A free pedal on our bike must turn its tread upward by itself, because the rider can't see it. The plastic pedal has a hollow keel below its spindle for something heavy. Please design that.

Heights are from the spindle's axis, downward. The keel's pocket is open at the bottom and measures 86.7 x 20.3 mm at its tightest. Two screw bosses end at 23.5 mm, 56 mm apart and centred in the pocket; your part rests on them. The keel's lower edge is at 36 mm, and nothing may stand out below it.

The screws are 4.2 x 16 mm tapping screws, driven from below, with pan heads 8 mm across and 3.5 mm high. They need 10 mm of grip in the bosses. We want at least 130 g, as low as it will go. Feet stamp on the pedal, so no rattle. Two per bike, 60,000 a year; indoor use.

The pocket is small, so the material must be dense and the shape must fill it. A plain block of mild steel does that: 86 x 20 x 12 mm, sawn from bright drawn flat bar, drilled and zinc plated. It weighs 19.7 cm³ x 7.85 = 155 g.

The block leaves a few tenths of a millimetre in the pocket for easy fitting. That is why the bar must be bright drawn: hot-rolled bar can come over half a millimetre too wide, and would jam. Resting on the bosses at 23.5 mm, its underside comes to 35.5 mm, just inside the keel's edge. Its centre hangs 29.5 mm below the spindle.

Two 4.5 mm holes, 56 mm apart, clear the screws. Each is counterbored from below, 9 mm wide and 6 mm deep. This hides the 3.5 mm head, and it also sets the grip: 6 mm of steel remain under the head, so a 16 mm screw goes 10 mm into its boss. Drawn up on both bosses, the block can't rattle.

CAD program (OpenSCAD, mm):

```openscad
// Pedal weight. It keeps the tread up. Two screws from below hold it on bosses in the keel.
// Drawn about its own middle, which hangs 29.5 mm below the spindle's axis; Z points up.

$fn = 96;

SIDES = [-1, 1];
WEIGHT = [86, 20, 12];
KEEL_SCREW_PITCH = 56;
WEIGHT_HOLE = 4.5;
WEIGHT_SINK = [9, 6];  // diameter, depth
WEIGHT_HOLES = [for (side = SIDES) [side * KEEL_SCREW_PITCH / 2, 0]];

eps = 0.01;

// Screw hole through the weight, with the sink for the head at the bottom
module screw_hole() {
    cylinder(d = WEIGHT_HOLE, h = WEIGHT[2] + 2 * eps, center = true);
    translate([0, 0, -WEIGHT[2] / 2 - eps])
        cylinder(d = WEIGHT_SINK[0], h = WEIGHT_SINK[1] + eps);
}

difference() {
    cube(WEIGHT, center = true);
    for (p = WEIGHT_HOLES)
        translate(p) screw_hole();
}
```
